Two 2 mm plates form the centre of a folding drone. Spacers keep them apart, and two of the six also stop the swinging booms. Datum: the spacer's axis and the lower plate's upper face.

- The plates' facing surfaces are 24 mm apart.
- An M3 screw comes through each plate and reaches up to 6.5 mm into the spacer.
- When a boom is latched, its flat flank stands 4.25 mm from the axis. It must keep at least 0.2 mm of free travel there, so that the latch and not the spacer sets its position.
- A boom pushed on by hand, 20 N at 360 mm from its hinge, presses on the spacer 24.7 mm from that hinge with about 290 N.
- Used outdoors, -10 to 50 °C.
- 900 a year.

The boom's flank decides the diameter: 8 mm leaves 0.25 mm of free travel. It also leaves 2.5 mm of wall round an M3 thread.

Taken as a beam resting on both plates, 290 N at mid-height gives 290 × 24 / 4 = 1.7 N m. On the bored section that is about 35 MPa, so 6061-T6 is enough and steel would only add mass.

It is a plain round piece, turned from bar. Both ends are tapped M3 for 9.5 mm, 3 mm more than the longest screw needs. The tapping drills go 12 mm deep and meet in the middle. Both ends have 0.3 mm chamfers round the outside, so no burr there holds a plate off its seat. At a sharp thread mouth the burr that tapping raises could do so too, so both mouths have a 90° countersink, 3.5 mm across. The spacer is anodised with the threads masked.

CAD program (OpenSCAD, mm):

```openscad
/* Frame spacer. */

$fn = 96;

PLATE = 2;
TUBE = 20;
GAP = TUBE + 2 * PLATE;
SPACER_D = 8;
SPACER_THREAD_L = 9.5;
eps = 0.01;

module tapped_hole(thread) {
    translate([0, 0, -thread])
        cylinder(r = 1.5, h = thread + eps);
    // the drillings from both ends overlap where they meet
    translate([0, 0, -thread - 2.5 - eps])
        cylinder(r = 1.25, h = thread + 2.5 + 2 * eps);
    // a countersink, so that no tapping burr stands proud
    translate([0, 0, -0.25])
        cylinder(r1 = 1.5, r2 = 1.75 + eps, h = 0.25 + eps);
}

module tapped_post(length, across, thread, chamfer = 0.3) {
    difference() {
        hull() {
            cylinder(d = across - 2 * chamfer, h = length);
            translate([0, 0, chamfer])
                cylinder(d = across, h = length - 2 * chamfer);
        }
        translate([0, 0, length])
            tapped_hole(thread);
        mirror([0, 0, 1])
            tapped_hole(thread);
    }
}

tapped_post(GAP, SPACER_D, SPACER_THREAD_L);
```
